Nine slippers glide on a plate tilted 17.5° to a pump's shaft, and this part keeps them from lifting on the suction stroke, when the inertia of each and its piston pulls with up to about 60 N at 3,000 rpm. Each slipper has a 20 mm sole and a 13.5 mm neck; seen square to the plate, the necks run on an ellipse of 60 x 62.9 mm. From the centre of the ball that guides the retainer (radius 20.5 mm, pushing with 390 N), the backs of the soles lie 7 mm toward the tilted plate, and the barrel's face stands 12 mm behind, square to the shaft, in a case with 50 mm of free radius. It runs in oil, and 1,500 are built a year.

A flat ring with nine holes does the job, so I laser-cut it from 42CrMo4, turn the spherical seat, then harden it and grind the faces.

The necks travel on an ellipse but the holes lie on a circle, so the holes need play. On a 61.4 mm circle a neck strays at most 0.76 mm from its hole's centre while the ring keeps step with the barrel. A 16.6 mm hole gives 1.55 mm all round. The necks carry the ring round, so one can lie against its hole's wall, 1.55 mm off centre. The ring still covers the edge of the 20 mm sole then, by only 0.15 mm at the worst place but by 3.25 mm opposite, so the slipper can't slip through.

Between neighbouring holes 4.4 mm of steel remains. An outside diameter of 83 mm leaves 2.5 mm beyond them.

At 3 mm thick, the ring's tilted rim passes the barrel's face with about 3 mm to spare. The seat has a radius of 20.53 mm, a running fit on the ball.

CAD program (build123d, mm):

```python
"""Retainer."""

import math
from build123d import *

FILM = 0.03  # oil film of a running fit
PISTONS = 9
SLIPPER_H = 10.5
SOLE_T = 3.5
RETAINER_D, RETAINER_T, RETAINER_R, RETAINER_HOLE = 83, 3, 30.7, 16.6
GUIDE_R = 20.5
ANGLES = [90 + 360 / PISTONS * k for k in range(PISTONS)]


def on_ball(r, z):
    """The point at height z on the outline of a ball about the origin."""
    return math.sqrt(r * r - z * z), z


def turned(outline, mode=Mode.ADD, at=Location()):
    with BuildSketch(Plane.XZ) as section:
        with BuildLine():
            for a, b in zip(outline, outline[1:] + outline[:1]):
                RadiusArc(a[:2], b[:2], -b[2]) if len(b) == 3 else Line(a[:2], b)
        make_face()
    add(at * revolve(section.sketch, Axis.Z, mode=Mode.PRIVATE), mode=mode)


RETAINER_Z = SOLE_T - SLIPPER_H
SEAT_R = GUIDE_R + FILM
RETAINER_SEAT = [on_ball(SEAT_R, RETAINER_Z + RETAINER_T), (*on_ball(SEAT_R, RETAINER_Z + FILM), -SEAT_R)]

with BuildPart() as retainer:
    turned([*RETAINER_SEAT, (RETAINER_D / 2, RETAINER_Z + FILM), (RETAINER_D / 2, RETAINER_Z + RETAINER_T)])
    with PolarLocations(RETAINER_R, PISTONS, ANGLES[0]):
        Hole(RETAINER_HOLE / 2)

result = retainer.part
```
